- Holds a small gearmotor down in its cradle, in the thumb drive of a robotic hand.
- Datum: the motor's axis. The can is 12 mm in diameter with two flats 10 mm apart; one flat faces the strap.
- The cradle has a cheek on each side of the can. Their tops are 2.7 mm above the axis and 8 mm long, with pilot holes for 2.2 mm thread-forming screws 18 mm apart. Screw heads are 4.2 mm wide.
- Tooth forces of 34 N act beyond the gearbox end, about 7 mm from where it is bedded. The strap sits 12 mm behind that place, so it holds down about 20 N while they press the gearbox into its bed. When the swing reverses, they lift the gearbox with 21 N, and nothing but the strap holds it. The motor then tips about the can's rear end, 29 mm behind the teeth and 9.5 mm behind the strap's middle, so the strap holds down about 65 N.
- The motor must come out with a screwdriver.
- Yearly need: 10.

The strap has to press on the can even though printed parts vary by a tenth or two. So its ears are set 3 mm above the axis, while the cheeks end at 2.7 mm. When it rests on the motor, 0.3 mm remains under each ear, and the screws close that gap and clamp the can.

A 3 mm bridge crosses the upper flat, and the underside follows the can's round flanks, which centres it. The ears are 2 mm thick, with 2.4 mm holes at 18 mm, and the bridge ends at 6.5 mm from the middle, clear of the screw heads.

Taken as a beam over the full 18 mm, 65 N gives 293 N mm. On an 8 x 1.6 mm section that would be 86 MPa, and sintered PA12 breaks at about 48 MPa. So the bridge is 3 mm thick, which brings the stress down to 24 MPa. Closing the 0.3 mm gap then clamps the can with about 75 N, at 28 MPa. That alone doesn't keep the teeth from lifting the motor: a gap a tenth smaller leaves only 50 N, one two tenths larger brings 47 MPa, and PA12 slackens under steady stress. With no clamping left, 65 N bends the 3 mm bridge by 0.26 mm, and the pinion rises by 0.8 mm. So the gap must be measured at assembly and brought to 0.3 mm by filing under the ears or under the bridge, and the ears filed again when the strap has slackened. I sinter it standing on its edge, so that the bending stress runs within the layers.

The part in OpenSCAD (millimetres):

```openscad
// Motor strap. The origin lies on the motor's axis, which runs along Z; X points up, from the can to the strap.

$fn = 96;

WALL = 2;
CLEAR_D = 2.4;
MOTOR_WIDE = 12;
MOTOR_HIGH = 10;
MOTOR_SINK = 5.7;
CRADLE_LONG = 8;
STRAP_LONG = 23.6;
STRAP_SCREWS = 18;
STRAP_THICK = 3;  // the bridge over the can's flat, which holds the motor down against the teeth

STRAP_SEAT = -MOTOR_SINK + MOTOR_HIGH / 2 - 2;
top = MOTOR_HIGH / 2;

// A rectangular pad or pocket between two values on each axis.
module pad(x, y, z) {
    translate([x[0], y[0], z[0]])
        cube([x[1] - x[0], y[1] - y[0], z[1] - z[0]]);
}

module can_outline() {
    intersection() {
        circle(d = MOTOR_WIDE);
        square([MOTOR_WIDE, MOTOR_HIGH], center = true);
    }
}

module strap() {
    difference() {
        union() {
            translate([STRAP_SEAT + MOTOR_SINK, 0, 0])
                rotate([90, 0, 90])
                    linear_extrude(WALL)
                        offset(r = 2) offset(delta = -2)
                            square([STRAP_LONG, CRADLE_LONG], center = true);
            pad([top - 1, top + STRAP_THICK], [-6.5, 6.5], [-CRADLE_LONG / 2, CRADLE_LONG / 2]);
        }
        linear_extrude(2 * CRADLE_LONG, center = true)
            rotate(90) can_outline();
        for (side = [1, -1])
            translate([0, side * STRAP_SCREWS / 2, 0])
                rotate([0, 90, 0])
                    cylinder(d = CLEAR_D, h = 2 * top);
    }
}

strap();
```
